A rubber tyre closes the outer end of each roller on a slope mower, and its bead has to be clamped evenly against the drum. The bead is 8 mm thick, starts at 176 mm radius and is flat out to 209 mm, where it begins to curve up into the sidewall. The drum behind it has twelve M6 threads on a 386 mm circle, and a steel sleeve of 10 mm diameter and 7 mm length stands over each, through the bead. This part presses on the bead and also carries a thin aluminium barrel of 348 mm outside diameter, which reaches into the drum. Mud, water and side knocks are usual. Two a machine make 200 a year.

The clamp has to squeeze the bead from 8 to 7 mm and then stop on the sleeves, so that the screws tighten on metal and not on rubber. A flat ring does this. I cut it by laser from 4 mm aluminium 5052, which welds to the barrel and can stay bare.

Its 414 mm outside diameter covers most of the bead's flat part and ends 2 mm before the sidewall starts to rise, so the edge stays clear of the sidewall. But it still sinks 1 mm into the bead, and left as sharp as the laser cuts it, it could cut the rubber as the tyre flexes. So the outer edge is rounded to 1 mm on the bead's side, as deep as it sinks, with a radius cutter after the laser. That side must face the drum when the ring is welded to the barrel. The 348.4 mm bore slips over the barrel for welding, and the barrel then stiffens the inner edge.

Twelve holes of 6.6 mm on the 386 mm circle put a screw every 101 mm. They are smaller than the sleeves, so each sleeve bears on the ring.

The model, in OpenSCAD:

```openscad
// Rim ring.

$fn = 360;

RIM_D = 348;
RIM_FLANGE = 414;
RIM_RING_T = 4;
RIM_PCD = 386;
RIM_SCREWS = 12;
RIM_EDGE_R = 1;  // as deep as the ring sinks into the bead

CLEAR_M6 = 6.6;
eps = 0.01;

module circle_of(d, count, start = 0) {
    for (k = [0 : count - 1])
        rotate([0, 0, start + 360 * k / count])
            translate([d / 2, 0, 0])
                children();
}

// A ring with its lower outer edge rounded.
module ring(outer, bore, length, edge_r) {
    steps = 16;
    rotate_extrude()
        polygon(concat(
            [[bore / 2, length], [bore / 2, 0]],
            [for (i = [0 : steps])
                let (a = -90 + 90 * i / steps)
                [outer / 2 - edge_r + edge_r * cos(a), edge_r + edge_r * sin(a)]],
            [[outer / 2, length]]
        ));
}

difference() {
    ring(RIM_FLANGE, RIM_D + 0.4, RIM_RING_T, RIM_EDGE_R);  // the bead lies against z = 0
    circle_of(RIM_PCD, RIM_SCREWS)
        translate([0, 0, -eps])
            cylinder(d = CLEAR_M6, h = RIM_RING_T + 2 * eps, $fn = 96);
}
```
